This ring is the fixed middle of a robot joint reducer's housing. Heights run up from its lower face.

- Sixty loose pins, 5 × 29.8 mm, stand evenly on a 175 circle from z 3.1 to 32.9 and pass 2,900 N m peak into it. Play per pin 0.002, position 0.005.
- Race rings seat on both faces, 37.5 apart. Their collars are 186.04 across, 2.7 long below and 4.2 above, and must be held tight.
- The robot arm has a 199 H7 bore, a face at z 22.5, eighteen M8 screws evenly on a 214 circle from 0°, and an 8 mm locating pin at 250°. Oil-tight.
- From below, on the 214 circle: M6 screws reaching in 9.5 mm at 50°, 130°, 230° and 310°, and 6 mm dowels reaching in 8.75 mm at 90° and 290°. That flat joint is oil-tight too.
- 4,000 a year. We can't mill hardened steel.

The pins need sixty exact half-round seats, and we can't cut those in hard steel. So I use a quenched and tempered 42CrMo4 forging that a reamer still cuts. Each groove is made as a whole 5.002 hole on the 175 circle, and the bore is then opened to 175, which leaves half of it. The 0.005 position needs a jig borer or an indexing grinder.

Both ends are bored to 186.00, so the collars press in by 0.04. These bores run 0.5 deeper than the collars, which therefore seat on the faces. They are ground in one holding to keep the two races in line.

The upper end is a 199 spigot with an O-ring groove 195 across, leaving 4.5 mm of wall to the bore. The lower 22.5 mm is a flange 230 across for the M8 screws. A face groove 1.5 deep takes a 2 mm O-ring against the ring below. The flange also has two blind M8 threads.

The model, in FreeCAD:

```python
"""Pin ring."""

import math
import FreeCAD as App
import Part
from FreeCAD import Vector


class Thread:
    """core: tap drill; clear: clearance hole"""

    def __init__(self, d, pitch, core, clear):
        self.d, self.pitch, self.core, self.clear = d, pitch, core, clear


LEAD = 0.5  # chamfer on pilots, bores and handled edges
BREAK = 0.3  # chamfer on small edges and hole mouths
PIN_PRESS = 0.02  # holes that grip a dowel pin are finished so much under size
M6 = Thread(6, 1, 5, 6.6)
M8 = Thread(8, 1.25, 6.8, 9)
HOUSING_D = 230
PIN_RING_H, BOLT_FLANGE_H = 37.5, 22.5
SPIGOT_D = 199
PILOT_D = 186
UPPER_LIP_H = 2.7
SPIGOT_LIP_H = 4.2
LIP_ROOM = 0.5
BOLT_CIRCLE, BOLT_HOLES = 214, 18
LIFT_ANGLES, LOCATING_D, PORT_ANGLE = (170, 350), 8, 250
TIE_ANGLES = (50, 130, 230, 310)
TIE_THREAD_L = 12
DOWEL_ANGLES = (90, 290)
DOWEL_D = 6
DOWEL_DEPTH = 9.5
LIFT_THREAD_L = 14
SPIGOT_GROOVE_Z = 32.5
SPIGOT_GROOVE_W = 3.3
SPIGOT_GROOVE_D = 195
FACE_GROOVE_CIRCLE = 195
FACE_GROOVE_W = 3
FACE_GROOVE_DEPTH = 1.5
GROOVE_PLAY = 0.002
PIN_CIRCLE = 175
RING_PINS = 60
RING_PIN_D = 5
PIN_GROOVE_D = RING_PIN_D + GROOVE_PLAY


def polar(radius, angle):
    return radius * math.cos(math.radians(angle)), radius * math.sin(math.radians(angle))


def on_circle(circle, angles):
    """Points on a circle of this diameter."""
    return [polar(circle / 2, angle) for angle in angles]


def evenly(count):
    """Evenly spaced angles."""
    return [k * 360 / count for k in range(count)]


BOLT_POINTS = on_circle(BOLT_CIRCLE, evenly(BOLT_HOLES))
TIE_POINTS = on_circle(BOLT_CIRCLE, TIE_ANGLES)
DOWEL_POINTS = on_circle(BOLT_CIRCLE, DOWEL_ANGLES)
LIFT_POINTS = on_circle(BOLT_CIRCLE, LIFT_ANGLES)
LOCATING_POINTS = on_circle(BOLT_CIRCLE, [PORT_ANGLE])


def half_section(*corners):
    """The half section of a round piece, through corners (diameter, z, chamfer)."""
    places = [Vector(corner[0] / 2, 0, corner[1]) for corner in corners]
    points = []
    for k, corner in enumerate(corners):
        here = places[k]
        if len(corner) > 2:
            for other in (places[k - 1], places[(k + 1) % len(places)]):
                points.append(here + (other - here).normalize() * corner[2])
        else:
            points.append(here)
    return Part.Face(Part.makePolygon(points + points[:1]))


def turned(section):
    """The round piece with this half section."""
    return section.revolve(Vector(0, 0, 0), Vector(0, 0, 1), 360)


def drilled_depth(thread, length):
    """A blind tapped hole is drilled three pitches deeper than its thread."""
    return length + 3 * thread.pitch


def bored(d, depth, edge=BREAK):
    """A hole with a broken mouth, down from z = 0."""
    return turned(half_section((0, 0), (d + 2 * edge, 0), (d, -edge), (d, -depth), (0, -depth)))


def tapped(thread, length):
    """A blind tapped hole with a broken mouth, down from z = 0."""
    floor = -drilled_depth(thread, length)
    corners = (0, 0), (thread.d + 2 * BREAK, 0), (thread.d, -BREAK), (thread.d, -length), (thread.core, -length), (thread.core, floor), (0, floor)
    return turned(half_section(*corners))


def face(z, points, down=False):
    """Places on the face at height z, looking up or down out of the piece."""
    rotation = App.Rotation(Vector(1, 0, 0), 180 if down else 0)
    return [App.Placement(Vector(x, y, z), rotation) for x, y in points]


def at(places, hole):
    """Copies of a hole at these places."""
    return [hole.transformed(place.toMatrix()) for place in places]


GROOVED_FROM = UPPER_LIP_H + LIP_ROOM  # along the pin ring
GROOVED_TO = PIN_RING_H - SPIGOT_LIP_H - LIP_ROOM

top, groove_top = PIN_RING_H, SPIGOT_GROOVE_Z + SPIGOT_GROOVE_W
ring = turned(half_section((PILOT_D, 0, LEAD), (HOUSING_D, 0, BREAK), (HOUSING_D, BOLT_FLANGE_H, BREAK), (SPIGOT_D, BOLT_FLANGE_H),
                           (SPIGOT_D, SPIGOT_GROOVE_Z, BREAK), (SPIGOT_GROOVE_D, SPIGOT_GROOVE_Z), (SPIGOT_GROOVE_D, groove_top), (SPIGOT_D, groove_top, BREAK),
                           (SPIGOT_D, top, BREAK), (PILOT_D, top, LEAD), (PILOT_D, GROOVED_TO), (PIN_CIRCLE, GROOVED_TO),
                           (PIN_CIRCLE, GROOVED_FROM), (PILOT_D, GROOVED_FROM)))

# half-round grooves; placed at -x, the cylinder has its seam on the open side
pin = Part.makeCylinder(PIN_GROOVE_D / 2, PIN_RING_H, Vector(-PIN_CIRCLE / 2, 0, 0))
ring = ring.cut([pin.rotated(Vector(0, 0, 0), Vector(0, 0, 1), angle) for angle in evenly(RING_PINS)])

# O-ring groove
groove = Part.makeCylinder((FACE_GROOVE_CIRCLE + FACE_GROOVE_W) / 2, FACE_GROOVE_DEPTH)
groove = groove.cut(Part.makeCylinder((FACE_GROOVE_CIRCLE - FACE_GROOVE_W) / 2, FACE_GROOVE_DEPTH))
ring = ring.cut(groove)

holes = at(face(BOLT_FLANGE_H, BOLT_POINTS), bored(M8.clear, BOLT_FLANGE_H))
holes += at(face(BOLT_FLANGE_H, LOCATING_POINTS), bored(LOCATING_D, BOLT_FLANGE_H))
holes += at(face(BOLT_FLANGE_H, LIFT_POINTS), tapped(M8, LIFT_THREAD_L))
holes += at(face(0, TIE_POINTS, down=True), tapped(M6, TIE_THREAD_L))
holes += at(face(0, DOWEL_POINTS, down=True), bored(DOWEL_D - PIN_PRESS, DOWEL_DEPTH))

result = ring.cut(holes)
Part.show(result)
```
